- The rail on which a wafer scriber's head travels by hand, 132 mm each way.
- A ball bushing for an 8 mm shaft, 45 mm long, runs on it.
- Two aluminium posts hold it, inner faces 178 mm apart. Each has an 8 mm seat, 5 mm deep. The seat's floor is 4.8 mm thick, with a 4.5 mm hole on the axis.
- A polyurethane ring with a 7.7 mm bore grips the rail at each post.
- Scoring lifts the head with up to 50 N, through a sprung wheel (about 10 N/mm) 16.5 mm to one side of the rail's axis. Two 5.5 mm steel rods 42.5 mm below that axis keep the head from tipping, and the wheel cuts 20 mm below them.
- Worst hand loads at the bushing: 138 N sideways with 1.7 N m about the vertical, or 100 N down with 39 N sideways and 3.75 N m of pitching. Nothing may stay bent.
- It lies beside the cut, in glass dust, and is wiped and thinly greased.
- Yearly need: 200.

Balls roll on this part, so its surface must be hard and ground. I take 8 mm hardened shaft bar, which comes that way, and leave the running surface alone. The lathe only cuts it to length, chamfers the ends by 0.3 mm and taps them.

The length is 188 mm: the 178 mm span plus 5 mm in each seat. Both ends reach the seat floors, so the rod also sets the distance between the posts. An M4 thread, 9 mm deep, in each end lets a screw through the floor pull it tight.

The sideways push is the worst case. At mid-span it gives (138 x 178 / 4 + 1700 / 2) / 50.3 = 139 MPa, which shaft steel takes without staying bent.

Under 50 N of scoring force the rod rises about 0.14 mm at mid-span, taken as a simple beam. The wheel's spring follows that rise and loses only about 1.4 N, as long as the wheel is set at least that far below the wafer's top.

The line does not stay straight. The wheel pushes up beside the rod, which puts 50 x 16.5 / 42.5 = 19 N sideways on it and bends it 0.054 mm away from the cut. The head leans on one lower rod with the same 19 N and bends it the other way, by 0.054 x (8 / 5.5)^4 = 0.24 mm, also as a simple beam. At the wheel, 20 mm further down, the line bows by 0.24 + (0.24 + 0.054) x 20 / 42.5 = 0.38 mm at mid-span. This rod's own bend makes only 0.054 x 20 / 42.5 = 0.025 mm of that, so a straighter line needs a stiffer lower rod or less scoring force, not a thicker rail.

CAD program (FreeCAD, mm):

```python
"""Slide rod."""

import FreeCAD as App
import Part
from FreeCAD import Vector

SPAN = 178
M4 = 4
M4_CORE = 3.3
ROD_D = 8
ROD_SEAT, ROD_THREAD, ROD_DRILL = 5, 9, 12
ROD_L = SPAN + 2 * ROD_SEAT
EDGE = 0.3
UP = Vector(0, 0, 1)
DOWN = Vector(0, 0, -1)


def pin(d, length, edge=EDGE):
    piece = Part.makeCylinder(d / 2, length)
    rims = [e for e in piece.Edges if isinstance(e.Curve, Part.Circle)]
    return piece.makeChamfer(edge, rims)


rod = pin(ROD_D, ROD_L)
for end, inward in ((Vector(0, 0, 0), UP), (Vector(0, 0, ROD_L), DOWN)):
    rod = rod.cut(Part.makeCylinder(M4 / 2, ROD_THREAD, end, inward))
    rod = rod.cut(Part.makeCylinder(M4_CORE / 2, ROD_DRILL, end, inward))

result = rod.removeSplitter()
Part.show(result)
```
